A barometer on a quadcopter's flight board tells it how high it is. Gusts from the rotors and stray light both upset the reading, so the sensor needs a cover that still lets slow changes of air pressure through.

The sensor's top lies 3.0 mm below a flat plastic deck. The board floats on rubber grommets, so the cover must follow its small movements without passing on vibration. It is fixed to the deck before the board goes in, with the craft on its back.

A raised part of the deck begins 4.5 mm to one side of the sensor's middle, so stay clear of that. One per craft, 40,000 a year.

Open-celled foam does both jobs: pressure seeps through its pores, while gusts and light are stopped. It is also soft enough not to bridge the board's grommets.

The pad is 4 mm thick in a gap of 3.0, so it is squeezed by a quarter. It keeps touching the sensor when the board moves away a little, and its push stays low.

At 7 mm square it reaches 3.5 mm from the sensor's middle and stays 1 mm clear of the raised part of the deck. The corners are rounded by 1 mm.

Foam sheet with adhesive backing is die-cut to shape, and the pad sticks to the deck without any other fixing.

The part in OpenSCAD (millimetres):

```openscad
// Barometer pad.

$fn = 96;

BARO_PAD = [7, 7, 4];

module foam_pad(w, d, t, radius = 1) {
    linear_extrude(t)
        offset(r = radius)
            square([w - 2 * radius, d - 2 * radius], center = true);
}

foam_pad(BARO_PAD[0], BARO_PAD[1], BARO_PAD[2]);
```
